- Closes a photometer's filter box and carries the motor, the light sensor and its amplifier board. 200 a year.
- Datum: motor axis; x sideways, y up, in mm.
- The box is 74 mm wide, from y -59 to 38, with a round cavity of 69 mm about the axis. Its M3 threads are at (±32, ±31).
- The stepper is 28 mm square with a 22 mm pilot. Its M2.5 threads, on a 23 mm square, are only 2.5 mm deep.
- The photodiode looks in at (0, 25). Its can is 8.3 mm wide and stands 4 mm beyond its 9.2 mm rim.
- The board stands on two M3 studs, 3 mm long, at (±20, 34).
- Inside, the filter wheel begins 3.5 mm from the cover's seat.
- The motor gives 0.06 N m at most. Stray light must stay out, and nothing inside may reflect.

Everything here goes through one flat face, so a laser-cut aluminium plate does it, with the threads tapped afterwards. Black anodising keeps reflections down.

The thickness is 3.04 mm. A stock M2.5 x 5 screw then enters the motor by 1.96 mm and stops short of the 2.5 mm thread's end; in 2 mm sheet it would bottom before it clamped. The same thickness gives the board's M3 studs six turns of thread, so they need no nuts. Nor is there room for any: the box's wall lies right behind these holes, and a stud longer than the plate is thick would hold the cover off its seat and let light in. The 3 mm studs end only 0.04 mm short of that wall, which is less than studs and sheet vary. So a 0.5 mm washer must go under each stud's shoulder; the five turns that remain still hold so light a board.

A 22.2 mm hole centres the motor by its pilot. The photodiode's hole is 8.4 mm: its can passes through and its rim stops on the outside, which sets its depth. The can then stands about 1 mm into the box, 2.5 mm clear of the wheel. The outline matches the box at its top and sides, has 2 mm corners, and covers the cavity all round.

The part in FreeCAD (millimetres):

```python
"""Filter cover."""

import FreeCAD as App
import Part
from FreeCAD import Vector

PLATE = 3.04
FILTER_R = 25
FILTER_COVER_SCREWS = [(x, z) for x in (-32, 32) for z in (-31, 31)]
AMPLIFIER_SCREWS = [(-20, 34), (20, 34)]


def square(pitch):
    return [(x * pitch / 2, y * pitch / 2) for x in (-1, 1) for y in (-1, 1)]


def block(u0, u1, v0, v1, start, end, r):
    box = Part.makeBox(u1 - u0, v1 - v0, end - start, Vector(u0, v0, start))
    upright = [e for e in box.Edges if abs(e.CenterOfMass.z - (start + end) / 2) < 1e-6]
    return box.makeFillet(r, upright)


def holes(d, places, start, end):
    return [Part.makeCylinder(d / 2, end - start, Vector(u, v, start)) for u, v in places]


NEMA11_PITCH = 23

cover = block(-37, 37, -37, 38, 0, PLATE, 2)
cover = cover.cut(holes(22.2, [(0, 0)], 0, PLATE))  # NEMA 11 pilot
cover = cover.cut(holes(2.9, square(NEMA11_PITCH), 0, PLATE))
cover = cover.cut(holes(3.4, FILTER_COVER_SCREWS, 0, PLATE))
cover = cover.cut(holes(8.4, [(0, FILTER_R)], 0, PLATE))
cover = cover.cut(holes(3, AMPLIFIER_SCREWS, 0, PLATE))  # M3

result = cover
Part.show(result)
```
